One small part fastens a wooden knob to a teapot's lid, tops it off and serves as the lid's stop. The knob is 20.6 mm tall with a 3.2 mm hole through it and a 5.2 mm flat on top; below it come 1 mm of lid, a 0.5 mm washer and an M3 cap nut with 3.6 mm of thread. When the lid is opened, the part's tip lands on a wooden roll of 4.2 mm radius, which fixes the tip at 25.8 mm above the lid's top, and a careless push presses it there end-on with up to 27 N. The nut has to be tightened while only the knob can be gripped, and it all lives in steam and washing-up water; 1,000 a year.

Stud and ornament are turned as one piece from brass rod, so no joint can work loose between them. The head stands 5.2 mm above the knob, which puts its tip at the height the stop needs. The tip is rounded at 1 mm radius to rest on the wood without a sharp edge. At 27 N, the 2 mm of brass behind the tip sees 27/3.1 = 9 MPa, which is little. The wood sees far more, since a round tip touches it almost at a point: with a hardness of some 50 to 100 MPa, it gives way until 27/100 to 27/50 = 0.3 to 0.5 mm² bears the load. That is a dent 0.6 to 0.8 mm across and about 0.1 mm deep at most, so a careless push marks the roll but hardly shifts the stop.

The M3 stud is 25 mm long. Knob, lid and washer take 22.1 mm of it, so 2.9 mm enters the nut and 0.7 mm stays free before the stud bottoms.

The first 6 mm under the head is knurled to 3.3 mm and pressed into the 3.2 mm hole. The knob then holds the stud against turning while the nut is tightened. The skirt under the head is 4.8 mm across, within the knob's flat, and pulls the wood down on the lid. A bead and a waist above it are ornament.

The part in CadQuery (millimetres):

```python
"""Finial. The origin is on the knob's flat, 20.6 mm above the lid's top; z points to the tip."""

import cadquery as cq

STUD_D = 3
STUD_L = 25
STUD_CHAMFER = 0.4
KNURL_D, KNURL_L = 3.3, 6  # pressed into the knob, by which the stud is held while its nut is tightened
FINIAL_H, TIP_R = 5.2, 1
SKIRT, SKIRT_CURVE = (2.4, 0.4), 1.8  # radius and height, here and below
FINIAL_NECK, FINIAL_BEAD, FINIAL_COLLAR = (1.3, 1.9), (1.6, 2.9), (TIP_R, 4)


def finial_line():
    """The finial's head: a skirt, a neck, a bead and a round tip."""
    return (
        cq.Workplane("XZ")
        .moveTo(SKIRT[0], 0)
        .lineTo(*SKIRT)
        .radiusArc(FINIAL_NECK, SKIRT_CURVE)
        .threePointArc(FINIAL_BEAD, FINIAL_COLLAR)
        .lineTo(TIP_R, FINIAL_H - TIP_R)
        .radiusArc((0, FINIAL_H), -TIP_R)
    )


r = STUD_D / 2
finial = (
    finial_line()
    .lineTo(0, -STUD_L)
    .lineTo(r - STUD_CHAMFER, -STUD_L)
    .lineTo(r, STUD_CHAMFER - STUD_L)
    .lineTo(r, -KNURL_L - STUD_CHAMFER)
    .lineTo(KNURL_D / 2, -KNURL_L)
    .lineTo(KNURL_D / 2, 0)
    .close()
    .revolve(360, (0, 0, 0), (0, 1, 0))
)

result = finial
```
